- Links a robot's elbow to its turning forearm and houses three wrist motors.
- Datum: the elbow axis (y, away from the lower arm); x along the forearm, z up.
- Elbow reducer: case 186 across, flange 221, seated at y -85; twelve M8 on 204.
- Elbow motor: pilot 110, face at y 112; four M8 on 145.
- Forearm bearings: a steel sleeve 116 across on the roll axis, z 150, up to x 394; its flange, 166 x 6, ends at x 400; six M6 on 150.
- Motor plate and gearbox bridge hang by ears at z 250, y ±98: an M6 at x 162.5 and 230.5, a 6 mm dowel at x 171.5 and 239.5. The gears push them with 5.6 kN.
- A 22 mm cable bundle enters below, x 215.
- The lower arm passes at y -121.
- A plastic cover shuts the top: four M6 at x 70 and 265, y ±101.
- Two vacuum ejectors sit on a pad at y -119, clear of the lower arm's sweep: four M5 at x 150 and 260, z 140 and 205.
- Outside hang two cable clamps (M8) and a hose tie (M6). Two M14 x 1.5 plugs close the way to a coupling's screw and the elbow's grease outlet.
- Loads: 3,000 N m at the elbow, 670 N m at the sleeve. Each kilogram loads the shoulder.
- Dusty; 20 a year.

Four interfaces on two axes at right angles have to sit in one stiff, light body. Welding it would take many curved pieces and would warp. I sand cast it in A356, which at 2.7 g/cm³ weighs far less than iron, and mill only the seats.

The walls round the motors are 10 mm. Round the elbow axis the body swells to a drum 254 across, which takes the 221 mm reducer flange in a recess. Behind the recess the drum's outer wall is up to 39 mm thick. That is over 3 kg more than the 16 mm it has towards the motors would weigh, and the shoulder carries it. So the drum must change: from y -40 to 50 its core must widen until 16 mm of wall is left, except towards the motors and behind the M8 hole of the cable clamp at y -8, which is 19 mm deep. That takes out about 2 kg of metal, of which grease in the wider room gives back a third at most. The wall stays strong enough: 3,000 N m on a ring 238 across its middle makes 3,000,000 / (2 x 44,500 x 16) = 2.1 N/mm² of shear. Drum and barrel freeze last, so the foundry must feed both with risers, or the metal round their threads turns porous. In front, a barrel 190 across leaves 37 mm of metal round the 116 mm sleeve seat, enough for M6 threads on the 150 circle.

The top is open, so the motors go in from above as one set. Its rim at z 250 is milled flat in one plane. Motor plate, bridge and cover all rest on it, and four dowel holes take the gears' side force.

A 44 mm cored hole below lets the cables in with their grommet. Outer faces have about 1° of draft, so that the pattern leaves the sand.

CAD program (FreeCAD, mm):

```python
"""Elbow housing."""

import math
import FreeCAD as App
import Part
from FreeCAD import Vector

X, Y, Z, ORIGIN = Vector(1, 0, 0), Vector(0, 1, 0), Vector(0, 0, 1), Vector(0, 0, 0)
PITCH = {5: 0.8, 6: 1, 8: 1.25}  # ISO 261, coarse
PRESS = 0.02
SPIGOT_FIT = 0.03
CRUSH = {1.5: 2, 2: 2.7}  # an O-ring's cord, and the chamfer that squeezes it at the root of a spigot
STOCK, DRAFT = 3, 1.1  # castings: machining stock, degrees


def pos(x, y, z=0):
    return App.Placement(Vector(x, y, z), App.Rotation())


def turn(axis, angle):
    return App.Placement(Vector(0, 0, 0), App.Rotation(axis, angle))


def spot(at, way=Z):
    """A place whose Z points the given way, along a main axis."""
    lead = Y if abs(way.x) > 0.9 else X
    return App.Placement(Vector(*at), App.Rotation(lead, way.cross(lead), way, "ZXY"))


def polar(radius, angle):
    return radius * math.cos(math.radians(angle)), radius * math.sin(math.radians(angle))


def ring(centre, circle, count, start=0):
    """Places on a bolt circle."""
    return [centre * pos(*polar(circle / 2, start + 360 * k / count)) for k in range(count)]


def grid(centre, xs, ys):
    return [centre * pos(x, y) for x in xs for y in ys]


def pm(size, middle=0):
    return middle - size, middle + size


EAR = 3
ELBOW_OFFSET = 150
ROLL_AXIS = pos(0, 0, ELBOW_OFFSET)
MOTOR_PILOT, MOTOR_CIRCLE, MOTOR_FLANGE = 110, 145, 12
REDUCER_CASE, REDUCER_FLANGE, REDUCER_FLANGE_SPAN = 186, 221, (18, 40)
FILLER = (14, 1.5, 10)
ARM_SIDE = -125
ELBOW_BACK = 112
HUB_AT, ELBOW_MOTOR = spot((0, ARM_SIDE, 0), Y), spot((0, ELBOW_BACK, 0), -Y)
# Screws: size, length, grip before the thread takes, seats of the heads
MEDIUM_BOLTS = (8, 25, MOTOR_FLANGE, ring(ELBOW_MOTOR * spot((0, 0, -MOTOR_FLANGE), -Z), MOTOR_CIRCLE, 4, 45))
CASE_BOLTS = (8, 40, 22, ring(HUB_AT * spot((0, 0, 18), -Z), 204, 12, 15))
ELBOW_SEAT_DEPTH = 43
ELBOW_PAD = 206
ELBOW_PAD_T = 28
ELBOW_RECESS = REDUCER_FLANGE + 5
HARNESS_HOLE = 44
ELBOW_R = 127
ELBOW_CLAMPS = [turn(Y, 155) * spot((ELBOW_R, -8, 0), X), spot((0, -68, 2 - ELBOW_R), -Z)]
HARNESS_STUDS = (8, 12, 0, ELBOW_CLAMPS)
ELBOW_OUTLET = spot((2.5 - ELBOW_R, 30, 0), -X)
ELBOW_ROWS = [(-150, 118, 284, -62, 62, 4), (-90, 92, 294, -76, 76, 4.5), (-10, 75, 300, -106, 106, 5), (60, 60, 300, -115, 115, 5),
              (160, 48, 300, -115, 115, 5), (315, 48, 300, -115, 115, 5)]  # x, bottom, top, sides, fullness
ELBOW_ENDS = (36, 24)  # edge radii at the start and the end
ELBOW_WALL = 10
ELBOW_RIM_Z = 250
ELBOW_MOUTH = 91
BARREL_CORE = 88
BARREL_R = 95
BARREL_FACE = 400
ROLL_BEARINGS_X = (316, 375)
CARTRIDGE_D = 116
CARTRIDGE_FLANGE = (166, 6)
AXIAL = spot((0, 0, 0), X)  # Z along the forearm
HOUSED = ROLL_AXIS * AXIAL
MOTOR_COVER_BOLTS = (6, 20, 8, grid(pos(0, 0, ELBOW_RIM_Z + 8), (70, 265), pm(101)))
SEAL_CAP_BOLTS = (6, 25, 5 + CARTRIDGE_FLANGE[1], ring(HOUSED * pos(0, 0, BARREL_FACE + 5), 150, 6))
VALVE_PAD, VALVE_PAD_Y = (150, 130), -119
EJECTOR_BOLTS = (5, 12, EAR, [spot((205, VALVE_PAD_Y, z), -Y) * pos(x, 0, EAR) for z in (140, 205) for x in pm(55)])
MOTOR_PLATE_X = 157
LANTERN_LENGTH = 70
BRIDGE_X = 225
EAR_T, EAR_Y, EAR_HOLES_X, EAR_DOWEL = 12, 98, (5.5, 14.5), (6, 24)
EAR_BOLTS = (6, 25, EAR_T, grid(pos(EAR_HOLES_X[0], 0, ELBOW_RIM_Z + EAR_T), (MOTOR_PLATE_X, BRIDGE_X), pm(EAR_Y)))
EAR_DOWELS = grid(pos(EAR_HOLES_X[1], 0, ELBOW_RIM_Z), (MOTOR_PLATE_X, BRIDGE_X), pm(EAR_Y))
COUPLING_SCREW = (-13, 55)  # under the axis, and ahead of the flange motor's face
COUPLING_PORT = spot((MOTOR_PLATE_X - LANTERN_LENGTH + COUPLING_SCREW[1], 114, ELBOW_OFFSET + COUPLING_SCREW[0]), Y)  # a straight key reaches the clamp here
TIE_BOLTS = (6, 12, 0, [spot((360, 0, ELBOW_OFFSET - BARREL_R), -Z)])
BEND_SIDE = spot((0, 0, 0), Y)


def block(xs, ys, zs):
    """A box between limits."""
    return Part.makeBox(xs[1] - xs[0], ys[1] - ys[0], zs[1] - zs[0], Vector(xs[0], ys[0], zs[0]))


def rod(d, span, place):
    """A cylinder along the Z of a place."""
    return Part.makeCylinder(d / 2, span[1] - span[0], Vector(0, 0, span[0])).transformed(place.toMatrix())


def unit(v):
    return v * (1 / v.Length)


def outline(points, up=Y):
    """A closed wire through corners (x, y) or (x, y, radius), with y along up."""
    corners = [X * p[0] + up * p[1] for p in points]
    count = len(points)
    ends = []
    for k, here in enumerate(corners):
        if len(points[k]) < 3:
            ends.append((here, None, here))
            continue
        radius = points[k][2]
        back, on = unit(corners[k - 1] - here), unit(corners[(k + 1) % count] - here)
        half = math.acos(back.dot(on)) / 2
        reach = radius / math.tan(half)
        middle = here + unit(back + on) * (radius / math.sin(half) - radius)
        ends.append((here + back * reach, middle, here + on * reach))
    edges = []
    for k, (first, middle, last) in enumerate(ends):
        if middle is not None:
            edges.append(Part.Arc(first, middle, last).toShape())
        edges.append(Part.LineSegment(last, ends[(k + 1) % count][0]).toShape())
    return Part.Wire(edges)


def tapered(levels, place):
    """A drafted pad through rounded rectangles (z, width, height, radius)."""
    wires = []
    for z, width, height, r in levels:
        x, y = width / 2, height / 2
        wire = outline([(x, y, r), (-x, y, r), (-x, -y, r), (x, -y, r)])
        wires.append(wire.transformed((place * pos(0, 0, z)).toMatrix()))
    return Part.makeLoft(wires, True, True)


def turned(profile, place):
    """Revolves corners (diameter, z) or (diameter, z, radius) about the Z of a place."""
    face = Part.Face(outline([(d / 2, *rest) for d, *rest in profile], Z))
    return face.revolve(ORIGIN, Z, 360).transformed(place.toMatrix())


def seat(d, depth, place, lead=0.6):
    """A bored seat below a place, with its lead-in."""
    return turned([(0, 0), (d + 2 * lead, 0), (d, -lead), (d, -depth), (0, -depth)], place)


def tap(d, length, grip, seats):
    """Tapped holes beyond the grip, blind with the tap drill's point."""
    pitch = PITCH[d]
    core, end = round(d - pitch, 1), -length - 2 * pitch
    profile = [(0, 0.5 - grip), (d, 0.5 - grip), (d, end), (core, end), (core, end - 2 * pitch), (0, end - 2 * pitch - 0.3 * core)]
    return [turned(profile, place) for place in seats]


def dowel_holes(d, depth, places):
    """Reamed blind below each place, with the drill's point."""
    return [turned([(0, 0.5), (d, 0.5), (d, -depth), (0, -depth - 0.3 * d)], place) for place in places]


def draft_ends(axis, span, pull, reach):
    """The room that gives draft from the parting to both ends of a casting along axis; they stand at span where they lie reach from the parting."""
    slope, far = math.tan(math.radians(DRAFT)), 700
    half = [(span[0] + (far - reach) * slope, far), (span[1] - (far - reach) * slope, far)]
    corners = [(span[0] - reach * slope, 0), *half, (span[1] + reach * slope, 0), *((x, -y) for x, y in half[::-1])]
    across = axis.cross(pull) * 1500
    points = [axis * x + pull * y - across for x, y in corners]
    return Part.Face(Part.makePolygon(points + points[:1])).extrude(across * 2)


def spline(points, ways):
    """A cubic through points at even parameters, with the given derivatives at its ends."""
    last = len(points) - 1
    values, ratios = [points[0] + ways[0] * (1 / 3)], [0]
    for i in range(1, last):
        a = 1 / 4 if i == 1 else 1 / 6
        b = 7 / 12 if i in (1, last - 1) else 2 / 3
        c = 1 / 4 if i == last - 1 else 1 / 6
        pivot = b - a * ratios[-1]
        values.append((points[i] - values[-1] * a) * (1 / pivot))
        ratios.append(c / pivot)
    poles = [points[-1], points[-1] - ways[1] * (1 / 3)]
    for i in range(last - 1, 0, -1):
        poles.append(values[i] - poles[-1] * ratios[i])
    poles += [values[0], points[0]]
    curve = Part.BSplineCurve()
    curve.buildFromPolesMultsKnots(poles[::-1], [4] + [1] * (last - 1) + [4], [float(k) for k in range(last + 1)], False, 3)
    return curve.toShape()


def section(x, z0, z1, y0, y1, n, slope):
    """The outline across X at x: z0 to z1 high, y0 to y1 wide. n: 2 an ellipse, 3 full, 6 nearly square. Both halves lean in from the middle by slope, the draft."""
    z, half, edges = (z0 + z1) / 2, (z1 - z0) / 2, []
    for side in (-y1, -y0):
        lean = min(slope * abs(side), 0.6 * half)
        turns = [k * math.pi / 400 for k in range(401)]
        rise = [abs(math.sin(t)) ** (2 / n) if 0 < k < 400 else 0 for k, t in enumerate(turns)]
        fine = [Vector(x, side * r, z + (half - lean * r) * math.copysign(abs(math.cos(t)) ** (2 / n), math.cos(t))) for t, r in zip(turns, rise)]
        run = [0]
        for a, b in zip(fine, fine[1:]):
            run.append(run[-1] + (b - a).Length)
        points, i = [fine[0]], 0
        for k in range(1, 12):
            s = run[-1] * k / 12
            while run[i + 1] <= s:
                i += 1
            points.append(fine[i] + (fine[i + 1] - fine[i]) * ((s - run[i]) / (run[i + 1] - run[i])))
        points.append(fine[-1])
        ways = [unit(Vector(0, way * side, -lean)) * (run[-1] / 12) for way in (1, -1)]
        edges.append(spline(points, ways))
    return Part.Wire(edges)


def rounded(s, depth):
    """Rows that close the end s over depth, flat with an edge of that radius."""
    x, z0, z1, y0, y1, n = s
    out = []
    for f in (0.12, 0.2, 0.3, 0.4, 0.5, 0.6, 0.7, 0.8, 0.87, 0.93, 0.97, 0.99, 1):
        edge = abs(depth) * (1 - f)
        out.append((x + depth * (1 - math.sqrt(1 - f * f)), z0 + edge, z1 - edge, y0 + edge, y1 - edge, n))
    return out


def even(rows):
    """Rows at even steps, on curves that pass through the given ones and never overshoot them: a loft through uneven sections bulges."""
    steps = [math.hypot(b[0] - a[0], max(abs(v - u) for u, v in zip(a[1:5], b[1:5]))) for a, b in zip(rows, rows[1:])]
    rates = [[(v - u) / h for u, v in zip(a, b)] for a, b, h in zip(rows, rows[1:], steps)]
    slopes = [rates[0], *([2 * p * q / (p + q) if p * q > 0 else 0 for p, q in zip(a, b)] for a, b in zip(rates, rates[1:])), rates[-1]]
    out, count = [], min(max(round(sum(steps) / 15), 20), 40)
    for i in range(count):
        s, k = i * sum(steps) / (count - 1), 0
        while k < len(steps) - 1 and s > steps[k]:
            s, k = s - steps[k], k + 1
        t, h = s / steps[k], steps[k]
        out.append([(1 + 2 * t) * (1 - t) ** 2 * a + t * (1 - t) ** 2 * h * p + t * t * (3 - 2 * t) * b + t * t * (t - 1) * h * q
                    for a, b, p, q in zip(rows[k], rows[k + 1], slopes[k], slopes[k + 1])])
    return out


def laid(rows, wall, ends):
    if wall:
        def slope(k, i):
            a, b = rows[max(k - 1, 0)], rows[min(k + 1, len(rows) - 1)]
            return (b[i] - a[i]) / (b[0] - a[0])

        inner = []
        for k, r in enumerate(rows):
            sides = [r[i] + wall * math.hypot(1, slope(k, i)) * (1 if i % 2 else -1) for i in range(1, 5)]
            inner.append((r[0], *sides, r[5]))
    else:
        inner = list(rows)
    for way, depth in zip((1, -1), ends):
        first, *rest = inner[::way]
        first = (first[0] + way * wall, *first[1:])
        inner = (rounded(first, way * max(depth - wall, 1)) + rest)[::way]
    return even(inner)


def body(rows, wall, ends, draft=1.5):
    """A smooth solid along X through rows (x, z0, z1, y0, y1, n), its ends closed with edge radii. With wall: the room inside."""
    rows = laid(rows, wall, ends)
    near = [(rows[max(k - 1, 0)], rows[min(k + 1, len(rows) - 1)]) for k in range(len(rows))]
    steep = [min(math.hypot(1, max(abs(b[1] - a[1]), abs(b[2] - a[2])) / (b[0] - a[0])), 4) for a, b in near]
    wires = [section(*r, math.tan(math.radians(draft)) * s) for r, s in zip(rows, steep)]
    return Part.makeLoft(wires, True, False, False, 8)


ELBOW_SEAT = ARM_SIDE + REDUCER_FLANGE_SPAN[1]
ELBOW_PORT = spot((215, 0, 48), -Z)
VALVE_PAD_AT = spot((205, VALVE_PAD_Y, 172), -Y)


def elbow_skin(wall=0):
    return body(ELBOW_ROWS, wall, ELBOW_ENDS)


def elbow_body():
    part = elbow_skin()
    part = part.fuse(turned([(0, 280), (2 * BARREL_R + 1, 280), (2 * BARREL_R - 2, BARREL_FACE + 10), (0, BARREL_FACE + 10)], HOUSED * turn(Z, 90)))
    part = part.common(draft_ends(Z, (-200, ELBOW_RIM_Z + 2), Y, 115))
    part = part.common(draft_ends(X, (ELBOW_ROWS[0][0] + 3, BARREL_FACE + 2), Y, BARREL_R))
    bend = [(0, -112), (246, -112, 4), (2 * ELBOW_R, 0), (248, 50, 60), (200, ELBOW_BACK + STOCK), (0, ELBOW_BACK + STOCK)]
    part = part.fuse(turned(bend, BEND_SIDE * turn(Z, -65)))  # its seam lies inside the skin
    part = part.fuse(tapered([(-14, VALVE_PAD[0] + 10, VALVE_PAD[1] + 4, 16), (STOCK, VALVE_PAD[0], VALVE_PAD[1] - 6, 12)], VALVE_PAD_AT))
    return part.removeSplitter()


def elbow_core():
    part = elbow_skin(ELBOW_WALL)
    part = part.cut(block(pm(400), pm(200), (ELBOW_RIM_Z - 22, 400)))
    part = part.cut(block((120, 290), (-200, -99), (105, 400)))  # metal behind the valve pad
    mouth = outline([(292, -ELBOW_MOUTH, 12), (292, ELBOW_MOUTH, 12), (-2, ELBOW_MOUTH, 12), (-100, 48, 12), (-100, -48, 12), (-2, -ELBOW_MOUTH, 12)])
    mouth.translate(Vector(0, 0, ELBOW_RIM_Z - 40))
    part = part.fuse(Part.Face(mouth).extrude(Vector(0, 0, 100)))
    part = part.cut(turned([(0, -130), (250, -130), (250, -54, 6), (208, -48), (208, 130), (0, 130)], BEND_SIDE * turn(Z, 90)))
    step, wide = ROLL_BEARINGS_X[0] + STOCK, CARTRIDGE_D - 2 * STOCK
    part = part.fuse(turned([(0, 280), (BARREL_CORE, 280), (BARREL_CORE, step), (wide, step), (wide, BARREL_FACE + 60), (0, BARREL_FACE + 60)], HOUSED))
    part = part.fuse(rod(HARNESS_HOLE, (-30, 40), ELBOW_PORT))
    return part.removeSplitter()


def elbow_drum_core():
    recess, wide, narrow = REDUCER_FLANGE - 1, REDUCER_CASE - 2 * STOCK, MOTOR_PILOT - 2 * STOCK
    return turned([(0, -150), (recess - 4, -150), (recess, ELBOW_SEAT - STOCK), (wide, ELBOW_SEAT - STOCK), (wide - 6, 60, 20), (narrow + 10, 86), (narrow, 86),
                   (narrow - 4, 150), (0, 150)], BEND_SIDE)


part = elbow_body()
part = part.cut(elbow_core())
part = part.cut(elbow_drum_core())
part = part.common(block((-200, BARREL_FACE), (VALVE_PAD_Y, 200), (-200, ELBOW_RIM_Z)))
flange, floor = CARTRIDGE_FLANGE[0], BARREL_FACE - CARTRIDGE_FLANGE[1]
for tool in (
    rod(ELBOW_RECESS, (-130, ELBOW_SEAT), BEND_SIDE),
    seat(REDUCER_CASE + SPIGOT_FIT, ELBOW_SEAT_DEPTH, spot((0, ELBOW_SEAT, 0), -Y), lead=CRUSH[2]),
    rod(ELBOW_PAD, (ELBOW_BACK, 130), BEND_SIDE),
    seat(MOTOR_PILOT + SPIGOT_FIT, ELBOW_PAD_T, spot((0, ELBOW_BACK, 0), Y), lead=CRUSH[1.5]),
    rod(flange + 1, (floor, BARREL_FACE), HOUSED),
    seat(CARTRIDGE_D, floor - ROLL_BEARINGS_X[0], HOUSED * pos(0, 0, floor)),
):
    part = part.cut(tool)

holes = dowel_holes(EAR_DOWEL[0] - PRESS, EAR_DOWEL[1] - EAR_T + 3, EAR_DOWELS)
for bolts in (CASE_BOLTS, MEDIUM_BOLTS, SEAL_CAP_BOLTS, MOTOR_COVER_BOLTS, EAR_BOLTS, EJECTOR_BOLTS, TIE_BOLTS, HARNESS_STUDS):
    holes += tap(*bolts)
holes.append(rod(FILLER[0], (-20, 5), COUPLING_PORT))
holes.append(rod(FILLER[0], (-40, 5), ELBOW_OUTLET))
part = part.cut(holes)

result = part.removeSplitter()
Part.show(result)
```
